- Holds a laser range finder and its protective hood above the rear corner of a transfer cart. One per cart, 40 a year.
- Datum: the mounting's centreline x = 0, floor z = 0, mm.
- End plate behind it: top edge at z 450, with M8 threads at x ±56, z 150, 258 and 366. Use any four.
- Sensor: 60 wide, z 434 to 520, M5 threads in its back at x ±20, z 446 and 508. It looks away from the cart.
- Sensor cable: enters the end plate at x 0, z 408, through a gland 17 across.
- Hood: 120 × 160 × 92 deep, centred at z 465 and open toward the cart. Four M6 spacers with 5 mm studs stand inside, at ±45 and ±65 from its centre.
- Load: about 2 kg, and a 300 N knock at the top.
- Dusty hall.

If the bracket is also the hood's missing wall, one flat plate does two jobs. Its head is 120 × 160, the same as the hood, and closes it from behind. Its foot is 140 wide and takes the upper four M8 threads, at z 258 and 366.

A 300 N knock at the top strains it most at z 400, where the lower spacers' holes and the cable's hole leave 87 mm of width. There it bends with 300 × 145 = 44 N m, and in 6 mm S235 that is about 83 MPa. The same 6 mm takes the spacers' 5 mm studs without letting them stand out at the back.

The sensor's screws come from behind. The lower pair lies against the end plate, so all four are countersunk flush. A 26 mm hole clears the cable gland, and the plate can go on with the gland in place.

The plate is laser-cut, drilled, tapped and countersunk in a jig, and painted.

CAD program (build123d, mm):

```python
"""Hood plate."""

from functools import cache
from build123d import *

MOUNT_X, MOUNT_PITCH, MOUNT_Z = 914, 112, (150, 258, 366)
CORNER_HOLES = [(s * MOUNT_PITCH / 2, z) for z in MOUNT_Z for s in (-1, 1)]
BRACKET_W, BRACKET_T, BRACKET_EDGE = 140, 6, 15  # width, thickness, and the edge below the lowest screws
HOOD = (120, 160, 92)
HOOD_Z = 465
HOOD_SCREWS = [(s * (HOOD[0] / 2 - 15), t * (HOOD[1] / 2 - 15)) for s in (-1, 1) for t in (-1, 1)]
TRACKER_Z = 434
TRACKER_SCREWS = [(s * 20, TRACKER_Z + z) for s in (-1, 1) for z in (12, 74)]
SUNK_HEAD = 11.2
TRACKER_LEAD = (-MOUNT_X, 408)
TRACKER_LEAD_D = 26
CLEAR = {4: 4.5, 5: 5.5, 6: 6.6, 8: 9, 10: 11, 12: 13.5, 16: 17.5, 24: 26}
CUT = Mode.SUBTRACT


def about(centre, points):
    return [(centre[0] + x, centre[1] + y) for x, y in points]


def span(x0, x1, y0, y1, r=0, mode=Mode.ADD):
    """A rectangle between its edges, in the open sketch."""
    with Locations(((x0 + x1) / 2, (y0 + y1) / 2)):
        if r:
            RectangleRounded(abs(x1 - x0), abs(y1 - y0), r, mode=mode)
        else:
            Rectangle(abs(x1 - x0), abs(y1 - y0), mode=mode)


def holes(points, d):
    """Round holes in the open sketch."""
    with Locations(*points):
        Circle(d / 2, mode=CUT)


HOOD_MOUNTS = CORNER_HOLES[2:]


def sunk_from_behind(points):
    with Locations(*[Plane(origin=(*p, 0), z_dir=(0, 0, -1)) for p in points]):
        CounterSinkHole(CLEAR[5] / 2, SUNK_HEAD / 2, BRACKET_T, 90)


@cache
def make_hood_plate(countersunk=True):
    """Its foot is screwed to the end plate; its head is the hood's back wall, toward the cart.

    Drawn flat: y is the height above the floor, and z points away from the cart, from 0 at the end plate.
    """
    with BuildPart() as part:
        with BuildSketch():
            span(-BRACKET_W / 2, BRACKET_W / 2, MOUNT_Z[1] - BRACKET_EDGE, HOOD_Z - HOOD[1] / 2, 4)
            with Locations((0, HOOD_Z)):
                Rectangle(*HOOD[:2])
            holes(HOOD_MOUNTS, CLEAR[8])
            holes(about((0, HOOD_Z), HOOD_SCREWS), 6)
            holes(TRACKER_SCREWS, CLEAR[5])
            holes([(0, TRACKER_LEAD[1])], TRACKER_LEAD_D)
        extrude(amount=BRACKET_T)
        if countersunk:
            sunk_from_behind(TRACKER_SCREWS)
    return part.part


result = make_hood_plate()
```
